- Needed: 3,200 a year, eight to each folding multirotor frame.
- Job: fill the space between an arm's pivot post and the upper body plate, seat a spring that gives the arm some drag, and stop the arm lifting more than 0.3 mm.
- Depths are from the plate's underside.
- The post's end is at 3.5 mm: 5.92 mm in diameter, with a flat ring of 5.1 mm round an M4 thread.
- The arm's bearing flange, 11 mm across, is at 9 mm.
- The spring is a wave spring, 10.8 mm outside and 8.3 mm inside, working at 2.0 mm high and 35 N against that flange.
- An M4 screw from above clamps plate, cap and post with 1.9 kN.
- Outdoor use.

All the clamp force crosses a contact of 6.7 mm² on the post's end, 280 MPa. 6061 would yield there, so I use 7075-T6, turned from bar in one chucking. Bare, it would corrode outdoors against the carbon plate, so it is black anodised.

The cap is 11 mm in diameter, like the flange it faces, and 8.75 mm long, so the arm can lift 0.25 mm before it touches. A 6 mm counterbore, 5.25 mm deep, fits over the post and centres the cap. It leaves a 3.5 mm web with a 4.2 mm hole for the screw.

At the lower end an 8 mm spigot, 1.75 mm long, goes inside the spring with 0.15 mm to spare all round. The shoulder behind it lies 2 mm above the flange, which is the spring's working height. So one turned piece spaces, centres, preloads and stops.

The part in CadQuery (millimetres):

```python
"""Pivot cap. It sits on the post's end. Its spigot centres the wave spring and stops the arm's lift.
Z runs up from the spigot's lower end, which lies 8.75 mm below the plate's underside."""

import cadquery as cq

CLEAR = {2.5: 2.8, 3: 3.4, 4: 4.2}
GAP = 32
ROOT_FLATS = 12
PIVOT_D = 6
PIVOT_FOOT_D = 11
PIVOT_WEB = 3.5
SHIM_T = 1
PIVOT_FLOAT = 0.25
CAP_SPIGOT_D = 8
WAVE_GAP = 2
PIVOT_FOOT = (GAP - ROOT_FLATS) / 2 - SHIM_T
PIVOT_CAP_H = PIVOT_FOOT - PIVOT_FLOAT
CAP_SPIGOT_H = WAVE_GAP - PIVOT_FLOAT

result = (
    cq.Workplane("XY")
    .circle(CAP_SPIGOT_D / 2)
    .extrude(CAP_SPIGOT_H)
    .faces(">Z")
    .workplane()
    .circle(PIVOT_FOOT_D / 2)
    .extrude(PIVOT_CAP_H - CAP_SPIGOT_H)
    .faces("<Z")
    .workplane()
    .cboreHole(CLEAR[4], PIVOT_D, PIVOT_CAP_H - PIVOT_WEB)
)
```
